- Gives a small indoor robot's drive wheel its grip. 400 are needed a year.
- It goes round an aluminium hub, 90 mm in diameter and 32 mm wide. The hub's rim has two grooves, each 4 wide and 2 deep, starting 6 mm from each face, with a knurled land between them.
- The axle runs 53 mm above the floor.
- Load 100 N in normal running, 300 N at worst. Torque up to 2.9 N m, at 150 rpm.
- The robot turns on the spot, so the wheel also scrubs sideways.
- Floor: restaurant tile, dry but sometimes greasy.
- At least 10 mm is free on each side of the hub's rim.

Kitchen grease swells many rubbers, so the tread is NBR, which resists oil. It is pressed and vulcanised directly onto the primed hub, which leaves no loose tyre to creep or roll off.

The axle height sets the outside at 106 mm, so the rubber is 8 mm thick, and 10 mm in the grooves. Drive torque hardly loads the bond: 2.9 N m / 45 mm = 64 N, over about 9,000 mm² of rim, is 0.007 MPa. Sideways scrubbing is the harder case, and there the rubber that fills the two grooves locks the tread along the axle.

The tread is as wide as the hub, 32 mm, so the mould can shut on the hub's faces. Both outer edges are rounded to 4 mm, so that turning on the spot doesn't tear a sharp corner. That leaves a 24 mm flat on the floor.

The part in CadQuery (millimetres):

```python
"""Tread. Vulcanised onto the primed hub: it shrinks tight, and fills grooves and knurl."""

import cadquery as cq

WHEEL_D = 106
WHEEL_W = 32
HUB_D = 90
RIM_GROOVE = (4, 2, 6)  # two grooves key the tread: width, depth, from each face


def turned(profile):
    """A body of revolution about Z, from its half section of (radius, z)."""
    return cq.Workplane("XZ").polyline(profile).close().revolve(360, (0, 0, 0), (0, 1, 0))


LEAD_IN = 0.5


def hub_blank():
    """The hub without its holes; the land between its grooves is knurled."""
    r, (width, depth, land) = HUB_D / 2, RIM_GROOVE
    half = [(0, 0), (r - LEAD_IN, 0), (r, LEAD_IN), (r, land), (r - depth, land), (r - depth, land + width), (r, land + width)]
    return turned(half + [(x, WHEEL_W - z) for x, z in half[::-1]])


tread = (
    cq.Workplane("XY")
    .circle(WHEEL_D / 2)
    .extrude(WHEEL_W)
    .edges("%CIRCLE")
    .fillet(4)
    .cut(hub_blank())
)

result = tread
```
